Two sliders in a prosthetic forearm pull toward their servos, and something must end their stroke, keep their cords in line with the pulleys and hold loose wires away. It stands on the flat top of the drive frame, between the sliders and the first servo case, where 5.9 mm is free along the arm. Measured across from the arm's middle, the 1 mm cords pass at +17.1 and −3.1 mm, 15.5 mm above the frame. Under each cord a dovetail groove for the slider's foot runs through the frame's top, 10 mm wide at its widest under the first and 18 mm under the second. The frame has two 1.8 mm pilot holes for 2.2 mm screws, at +9 and −20 mm across and 3.15 mm in front of the servo case. A stalled servo drives a slider against it with 214 N. The lid's wires lie beyond −9 mm across, over a tendon spool whose screw head moves past 14.7 mm above the frame. Over that spool the tags of the lid's charging socket end 19 mm above the frame. The first servo case rises 6.5 mm above the frame, and over it the body of the lid's switch ends at 22 mm. Ten a year are wanted.

It is a stop first. A bar 5.5 mm thick, 8 mm high and 48 mm wide lies across both rails, held by two screws. Above half its height the face steps back 0.5 mm, so a slider strikes within 4 mm of the frame and tilts the bar with at most 214 × 4 = 0.86 N m.

Two towers rise from the bar, each with a 2.5 mm hole for a cord, so a slack cord still meets its pulley.

A 1.2 mm fence with a shelf keeps the wires out of the drive. The shelf's underside is 17 mm above the frame, which clears the spool's screw by 2.3 mm. PA12 suits the knocks and the thin walls, and powder printing forms the overhanging shelf without supports. The layers lie along the cords' pull.

CAD program (build123d, mm):

```python
"""Cord guide. x runs along the arm from the wrist, y up from the frame, whose top lies at y = 4, and z across from the arm's middle."""

from build123d import *

CLEAR = {2.2: 2.5, 2.9: 3.2, 3: 3.4}
CORD_HOLE = 2
SERVO = dict(long=40.4, wide=20, ears=54.5, pitch=49.5, rows=(-5, 5), hole=4.4, up=10, down=26.7, axis=10.1,
             collar=13, rise=1.6, cover=10, spline=5.9, teeth=25, stub=3.8, screw=3, arms=4, reach=10, thick=2)
SERVO_SIDE = {"index": 1, "grip": -1}
PULLEY_R = 7
GROOVE_Y = 19.5
SLIDER_Z = {name: side * SERVO["axis"] + PULLEY_R for name, side in SERVO_SIDE.items()}  # each cord runs straight onto its pulley
BAR_Z = SLIDER_Z["grip"]
RAIL_Y = 4
POST_END = 31.6
GUIDE_X, GUIDE_SCREWS, GUIDE_T = (POST_END + 24.5, 61.6), (-20, 9), 8  # the screw at z = 9 stands midway between the two dovetail grooves
FENCE_X, FENCE_Z, FENCE_TOP, FENCE_T, SHELF_Y = (38.5, 79.5), (-22, -8.7), 25, 1.2, 21  # keeps the lid's wires out of the drive; the little finger's spool passes 2.3 under its shelf
ADD = Mode.ADD
CUT = Mode.SUBTRACT
LOW = (Align.CENTER, Align.CENTER, Align.MIN)


def block(xs, ys, zs, mode=ADD):
    with Locations(tuple((a + b) / 2 for a, b in (xs, ys, zs))):
        Box(*(abs(b - a) for a, b in (xs, ys, zs)), mode=mode)


def rod(start, end, d, mode=ADD):
    way = Vector(end) - Vector(start)
    with Locations(Plane(start, z_dir=way)):
        Cylinder(d / 2, way.length, align=LOW, mode=mode)


def hole(start, end, d):
    rod(start, end, d, CUT)


def outline(corners, plane=Plane.XY):
    """A polygon; a third number rounds that corner."""
    with BuildSketch(plane) as sketch:
        Polygon(*[c[:2] for c in corners], align=None)
        for u, v, radius in (c for c in corners if len(c) == 3):
            fillet(sketch.vertices().sort_by_distance((u, v, 0))[0], radius)
    return sketch.sketch


def prism(axis, corners, reach, mode=ADD):
    """An outline in the two other coordinates, extruded along the axis."""
    plane = {"x": Plane.YZ.offset(reach[0]), "y": Plane.XZ.offset(-reach[0]), "z": Plane.XY.offset(reach[0])}[axis]
    extrude(outline(corners, plane), reach[1] - reach[0], dir=[axis == name for name in "xyz"], mode=mode)


middle, top = sum(GUIDE_X) / 2, RAIL_Y + GUIDE_T
(front, rear), (far, near) = FENCE_X, FENCE_Z
with BuildPart() as guide:
    block(GUIDE_X, (RAIL_Y, top), (-24, 24))
    for z in SLIDER_Z.values():
        prism("x", [(RAIL_Y, z - 5), (GROOVE_Y + 3, z - 3.5, 2.5), (GROOVE_Y + 3, z + 3.5, 2.5), (RAIL_Y, z + 5)], (GUIDE_X[0], GUIDE_X[1] - 1.5))
        hole((GUIDE_X[0], GROOVE_Y, z), (GUIDE_X[1], GROOVE_Y, z), CORD_HOLE + 0.5)
    block((GUIDE_X[0], GUIDE_X[0] + 0.5), (RAIL_Y + GUIDE_T / 2, 30), (-30, 30), CUT)  # a slider meets it low down
    prism("z", [(front, SHELF_Y), (GUIDE_X[0] + 0.5, SHELF_Y), (GUIDE_X[0] + 0.5, top - 1), (rear, top - 1), (rear, FENCE_TOP), (front, FENCE_TOP)], (near - FENCE_T, near))
    block((GUIDE_X[0] + 0.5, GUIDE_X[1] - 1.5), (top, GROOVE_Y), (near, BAR_Z - 3))
    block((front, GUIDE_X[0]), (SHELF_Y, SHELF_Y + FENCE_T), FENCE_Z)  # shelf under the charging socket
    block((front, front + FENCE_T), (SHELF_Y, FENCE_TOP), FENCE_Z)
    block((rear - FENCE_T, rear), (top - 1, FENCE_TOP), FENCE_Z)
    for z in GUIDE_SCREWS:
        hole((middle, RAIL_Y, z), (middle, top, z), CLEAR[2.2])

result = guide.part
```
